For a robot's drive wheel: carry the wheel and take torque from a gearbox that must bear no wheel load.

- Datum: the inboard face of the inner bearing; distances run outward.
- Gearbox: 14 mm bore with a 5 mm key, its mouth at −8 mm and at least 25 mm deep.
- Bearings: two, 20 mm bore and 14 mm wide, at 0 and 21 mm. Loose 7 mm spacers follow each.
- Wheel hub: aluminium, 20 mm bore with a 6 mm key, from 42 to 67 mm.
- Everything outboard of the datum is to be clamped endwise from the wheel's side.
- Load at 47 mm: 310 N from the ground and 167 N of thrust; in turns also 190 N sideways, 90 mm below the axis. Torque 15 N m, peak 28 N m.
- Outdoor use, four a year.

The bearings take the bending and the gearbox end only twists, so the shaft steps down inboard. I turn it from C45 bar between chuck and centre, which keeps the seats in line. Bare C45 would rust outdoors, so the shaft is zinc-plated; the diameters below hold after plating.

A 26 mm collar, 6 mm long, gives the inner ring its shoulder. The bearing seat is 20.01 mm for a light press; beyond 35 mm it drops to 19.98 mm, so the hub slides on. The shaft ends at 66.5 mm, half a millimetre inside the hub, so an M8 screw and washer clamp the whole stack.

In a turn the load gives 353 × 19 + 190 × 90 = 24 N m at the outer bearing, or 30 MPa. The 14 mm stub is the weak place: taken as 11 mm round under its keyseat, it sees about 107 MPa at peak torque.

Both keyseats are 20 mm long and face the same way, for milling in one set-up. The wheel's key presses on the aluminium with 80 MPa at peak.

The part in CadQuery (millimetres):

```python
"""Wheel shaft. Its origin is the shoulder behind the inner bearing; the keyseats face +x."""

import cadquery as cq

EDGE = 0.5  # lead-in chamfer on turned pieces
WHEEL_W = 40
TRACK = 422
ARM_X = 152
ARM_T = 8
BEARING_IN = 20
BEARING_W = 14
BEARING_SEAT = 4
SPACER_D, SPACER_L = 26, 7
STUB_D, STUB_L, COLLAR_L = 14, 26, 6
WHEEL_KEY, GEAR_KEY, KEY_L = (6, 3.5, 2.8), (5, 3, 2.3), 20  # DIN 6885: width, depth in the shaft, depth in the hub
KEY_END = 3
END_THREAD = 18
SHAFT_X = ARM_X + ARM_T + BEARING_SEAT
CLIP_AT = BEARING_SEAT + 2 * BEARING_W + SPACER_L
WHEEL_X = (TRACK - WHEEL_W) / 2
SHAFT_L = WHEEL_X + WHEEL_W - SHAFT_X - 0.5
WHEEL_KEY_AT, GEAR_KEY_AT = SHAFT_L - KEY_END - KEY_L / 2, KEY_END + KEY_L / 2 - COLLAR_L - STUB_L

shaft = (
    cq.Workplane("XY", origin=(0, 0, -COLLAR_L))
    .circle(SPACER_D / 2).extrude(COLLAR_L)
    .faces("<Z").chamfer(EDGE)
    .faces("<Z").workplane().circle((STUB_D - 0.02) / 2).extrude(STUB_L)
    .faces("<Z").chamfer(EDGE)
    .faces(">Z").workplane().circle((BEARING_IN + 0.01) / 2).extrude(CLIP_AT - BEARING_SEAT)
    .faces(">Z").workplane().circle((BEARING_IN - 0.02) / 2).extrude(SHAFT_L - CLIP_AT + BEARING_SEAT)
    .faces(">Z").chamfer(EDGE)
    .faces(">Z").workplane().hole(8, END_THREAD)  # M8
)

for d, z, (width, depth, _) in ((BEARING_IN, WHEEL_KEY_AT, WHEEL_KEY), (STUB_D, GEAR_KEY_AT, GEAR_KEY)):
    seat = cq.Plane(origin=(d / 2 - depth, 0, z), xDir=(0, 0, 1), normal=(1, 0, 0))
    shaft = shaft.cut(cq.Workplane(seat).slot2D(KEY_L, width).extrude(width))

result = shaft
```
